In a servo motor's holding brake, six springs on a 40 mm circle press this plate with 140 N against a friction ring of 28 to 33.4 mm diameter, and a magnet pulls it back over 0.15 mm, or up to 0.28 when worn. Angles run from one wiring duct: the springs act at 30° and every 60° on; three fixed round posts of 5 mm diameter, on the same circle at 60°, 180° and 300°, must guide the plate and take its 0.86 Nm of braking torque; and three wiring ducts, 12.7 mm wide and starting 18 mm from the axis, pass at 0°, 120° and 240°. The magnet's inner pole spans 13.2 to 22.6 mm diameter and its outer pole starts at 34, the shaft inside is 11.8 mm and the housing 46.6, brake dust is about, and 6,000 are needed a year.

The plate has to carry flux, rub and slide, so it is mild steel S235: blanked, tumbled, ground flat on both faces and blackened against rust.

Thickness follows from the flux. The inner pole has 264 mm² of face, and all its flux must turn outward through the plate at 22.6 mm diameter. At 3.8 mm thick, that section is π × 22.6 × 3.8 = 270 mm², so the plate does not choke the magnet.

The outside is 45.4 mm, 0.6 clear of the housing. Three open notches, 5.1 mm wide, ride on the posts with 0.1 mm of play. They carry 0.86 Nm / 20 mm = 43 N in all, and the plate drops on from above.

Three wider notches, 14 mm across and starting 17.5 mm from the axis, clear the ducts and still leave the whole friction ring covered. The 13.2 mm bore clears the shaft by 0.7.

CAD program (CadQuery, mm):

```python
"""Armature."""

import cadquery as cq

SIDE = 55.0
HALF = SIDE / 2
DUCT_ANGLES = [30, 150, 270]  # in the motor's frame; only their count is used here, where the ducts lie at 0, 120 and 240 from +x
PLATE_D = 45.4
BRAKE_BORE = 13.2
PLATE_NOTCH_AT = 17.5
PLATE_NOTCH_W = 14.0
NOTCH_R = 1.0
BRAKE_PCD = 40.0
BRAKE_SCREW_ANGLES = [60, 180, 300]  # from the notch of the coil's leads
ARMATURE_T = 3.8
SPACER_D = 5.0
SPACER_PLAY = 0.1


def brake_plate(thickness):
    notch = (
        cq.Workplane("XY")
        .box(HALF, PLATE_NOTCH_W, thickness, centered=(True, True, False))
        .edges("|Z")
        .fillet(NOTCH_R)
    )
    return (
        cq.Workplane("XY")
        .circle(PLATE_D / 2)
        .circle(BRAKE_BORE / 2)
        .extrude(thickness)
        .polarArray(PLATE_NOTCH_AT + HALF / 2, 0, 360, len(DUCT_ANGLES))
        .eachpoint(notch, combine="cut")
    )


def armature():
    """Three notches ride on the spacers, which take the braking torque."""
    spacer_notches = (
        cq.Workplane("XY")
        .polarArray(BRAKE_PCD / 2 + SPACER_D / 2, BRAKE_SCREW_ANGLES[0], 360, len(BRAKE_SCREW_ANGLES))
        .slot2D(SPACER_D + SPACER_D + SPACER_PLAY, SPACER_D + SPACER_PLAY)
        .extrude(ARMATURE_T)
    )
    return brake_plate(ARMATURE_T).cut(spacer_notches)


result = armature()
```
